We need the propeller that turns anticlockwise, seen from above, on a small ducted quadcopter. Two go on each aircraft, so 200,000 a year.

Take the top face of the motor's bell as datum. A 1.5 mm shaft stands 5.1 mm out of it, and two M1.4 threads, 1.5 mm deep, lie 6.6 mm apart across the shaft. The duct's throat is 67 mm across. Guard ribs pass 12.3 mm above the datum, and 9.5 mm above it at a radius of 31.5 mm; spokes below rise to 0.7 mm under it at a radius of 31.5 mm.

Each propeller carries 0.35 N in hover at 15,000 rpm and 0.62 N at 20,000 rpm, with up to 5.3 mN m from the motor. It will hit furniture. Customers replace it themselves and must not mix it up with the clockwise one; its place on the frame is marked with two 1 mm pips.

A blade that hits a chair leg should bend and spring back, so I mould it in PA6. Three blades reach 63 mm across, which leaves 2 mm to the duct. In plan they are 12.4 mm wide at most, and their pitch falls from about 26° at a radius of 12.5 mm to 17° at 30 mm, since the tip moves faster. They are about 1 mm thick in the middle, with 0.7 mm edges and rounded tips.

A blade weighs about 0.28 g. At 20,000 rpm it pulls with some 23 N on a root of about 8 mm², or 3 MPa, which is little for PA6.

The shaft only centres the hub; two screws carry the torque. Their heads sit 4.5 mm above the bell, so a 6 mm screw fills the 1.5 mm of thread. The hub is 11 mm across and cored from below to keep its walls even. Two pips under each blade match the two on the frame.

CAD program (CadQuery, mm):

```python
"""Propeller CCW. It turns about z; the top face of the motor's bell, the brief's datum, lies at z = 22.5."""

import math
import cadquery as cq

BELL_TOP = 22.5
SHAFT_D = 1.5
PROP_R, HUB_R, HUB_TOP, PROP_SCREW_R, PROP_SCREW_Z = 31.5, 5.5, 28.8, 3.3, 27
BLADE = [(3.6, 3, 23.2, 27.7, 0.2, 1.3), (7, 4.2, 23, 28.1, 0.3, 1.2), (12.5, 5.8, 22.8, 28.45, 0.4, 1.1), (18, 6.2, 22.9, 28.4, 0.4, 1.0),
         (25, 5.3, 23.8, 27.7, 0.3, 0.9), (30, 4.4, 24.3, 27, 0.2, 0.8), (31.7, 3.6, 24.6, 26.7, 0.2, 0.8)]
BLADE_EDGE, BLADE_TIP_R, BLADE_SECTIONS = 0.7, 2, 16
PIPS, PIP_D, PIP_PITCH = {-1: 1, 1: 2}, 1, 2.2  # pips under each blade, as many as at its place on the frame: one if it turns clockwise (-1), two if anticlockwise (1)


def turned(points, middle, span):
    """The outline (r, z), revolved about z through span degrees round the direction middle."""
    body = cq.Workplane("XZ").polyline(points).close().revolve(span, (0, 0, 0), (0, 1, 0))
    return body.rotate((0, 0, 0), (0, 0, 1), middle - span / 2)


def eased(rows, count):
    """Rows at even steps, on curves that pass through the given ones and never overshoot them."""
    steps = [math.hypot(b[0] - a[0], max(abs(v - u) for u, v in zip(a[1:], b[1:]))) for a, b in zip(rows, rows[1:])]
    rates = [[(v - u) / h for u, v in zip(a, b)] for a, b, h in zip(rows, rows[1:], steps)]
    slopes = [rates[0], *([2 * p * q / (p + q) if p * q > 0 else 0 for p, q in zip(a, b)] for a, b in zip(rates, rates[1:])), rates[-1]]
    out = []
    for i in range(count):
        s, k = i * sum(steps) / (count - 1), 0
        while k < len(steps) - 1 and s > steps[k]:
            s, k = s - steps[k], k + 1
        t, h = s / steps[k], steps[k]
        out.append([(1 + 2 * t) * (1 - t) ** 2 * a + t * (1 - t) ** 2 * h * p + t * t * (3 - 2 * t) * b + t * t * (t - 1) * h * q
                    for a, b, p, q in zip(rows[k], rows[k + 1], slopes[k], slopes[k + 1])])
    return out


def blade_section(r, half, trailing, leading, camber, thick):
    at = lambda y, z: cq.Vector(r, y, z)
    middle, edge = (trailing + leading) / 2 + camber, BLADE_EDGE / 2
    return cq.Wire.assembleEdges([
        cq.Edge.makeBezier([at(-half, trailing + edge), at(0, middle + camber + thick - edge), at(half, leading + edge)]),
        cq.Edge.makeLine(at(half, leading + edge), at(half, leading - edge)),
        cq.Edge.makeBezier([at(half, leading - edge), at(0, middle + camber - thick + edge), at(-half, trailing - edge)]),
        cq.Edge.makeLine(at(-half, trailing - edge), at(-half, trailing + edge)),
    ])


pips = PIPS[1]

tip = (
    cq.Workplane("XY", origin=(0, 0, 20))
    .polyline([(0, -8), (PROP_R - 7.5, -8), (PROP_R + 1.5, -2.2), (PROP_R + 1.5, 2.2), (PROP_R - 7.5, 8), (0, 8)])
    .close()
    .extrude(10)
    .intersect(cq.Workplane(cq.Plane((0, 0, 20), (-1, 0, 0), (0, 0, 1))).circle(PROP_R).extrude(10))
    .edges("|Z")
    .filter(lambda e: e.Center().x > PROP_R - 1 and abs(e.Center().y) > 1)
    .fillet(BLADE_TIP_R)
)
blade = (
    cq.Workplane(obj=cq.Solid.makeLoft([blade_section(*row) for row in eased(BLADE, BLADE_SECTIONS)]))
    .intersect(tip)
    .union(
        cq.Workplane("XY", origin=(0, 0, 24.85))
        .pushPoints([(HUB_R + 3 + k * PIP_PITCH, 0) for k in range(pips)])
        .circle(PIP_D / 2)
        .extrude(0.9)
    )
)

hub_height = HUB_TOP - BELL_TOP
hub = cq.Solid.makeCone(HUB_R, HUB_R - hub_height * math.tan(math.radians(0.6)), hub_height, cq.Vector(0, 0, BELL_TOP))
rotor = cq.Workplane(obj=hub).rotate((0, 0, 0), (0, 0, 1), 60).faces(">Z").edges().fillet(0.3)
for angle in (0, 120, 240):
    rotor = rotor.union(blade.rotate((0, 0, 0), (0, 0, 1), angle))

screws = [(PROP_SCREW_R, 0), (-PROP_SCREW_R, 0)]
rotor = (
    rotor
    .cut(cq.Workplane("XY", origin=(0, 0, 22)).circle((SHAFT_D + 0.04) / 2).extrude(7))
    .cut(cq.Workplane("XY", origin=(0, 0, 22)).pushPoints(screws).circle(1.6 / 2).extrude(7))
    .cut(cq.Workplane("XY", origin=(0, 0, PROP_SCREW_Z)).pushPoints(screws).circle(2.7 / 2).extrude(29 - PROP_SCREW_Z))
)
for s in (1, -1):
    rotor = rotor.cut(turned([(1.9, 22), (4.4, 22), (4.3, HUB_TOP - 1.2), (2, HUB_TOP - 1.2)], s * 90, 84))  # coring

result = rotor
```
